In a stovetop coffee maker, fresh coffee climbs a titanium tube in the middle of the cup and must leave sideways, not upward against the lid. This piece closes the tube's top. The tube is 10 mm outside and 9.2 mm inside. Taking its top end as the datum, two side outlets reach up to 3.5 mm below it and must stay open, and the lid's underside is 3 mm above it. If the outlets clog, the full 2.2 bar acts on the closure, about 17 N. It stands in hot coffee and steam, up to 135 °C, and must not come off in the drink. Plan on 20,000 a year.

I use a small drawn cup of 0.5 mm grade 2 titanium that slips over the tube and is laser welded all round. A disc set inside the tube would need closer fitting and leave less edge to weld.

Its inside diameter is 10 mm and it laps the tube by 2 mm, which leaves 1.5 mm of bare tube above the outlets. The inner corner has a radius of 0.7 mm that begins where the tube ends, so the tube's edge doesn't ride up on it. The top is then 1.2 mm above the tube, 1.8 mm short of the lid.

Taken as a flat disc of 5 mm radius held only at its edge, the top sees 1.24 × 0.22 × 5² / 0.5² = 27 MPa at 2.2 bar, so the thickness is ample.

The model, in FreeCAD:

```python
"""Riser cap, open end down. z = 0 is its lower edge, 2 mm below the tube's top end."""

import FreeCAD as App
import Part
from FreeCAD import Vector

STRIP = 0.5  # sheet thickness
DRAW_R = 1.2
TUBE_R = 5
CAP_LAP = 2


def round_top(radius, height, fillet):
    """Upright cylinder on z = 0 with its top edge rounded."""
    body = Part.makeCylinder(radius, height, Vector(0, 0, 0))
    top_edges = [e for e in body.Edges if e.BoundBox.ZMin > height / 2]
    return body.makeFillet(fillet, top_edges)


outer = round_top(TUBE_R + STRIP, CAP_LAP + DRAW_R, DRAW_R)
inner = round_top(TUBE_R, CAP_LAP + DRAW_R - STRIP, DRAW_R - STRIP)

result = outer.cut(inner)
Part.show(result)
```
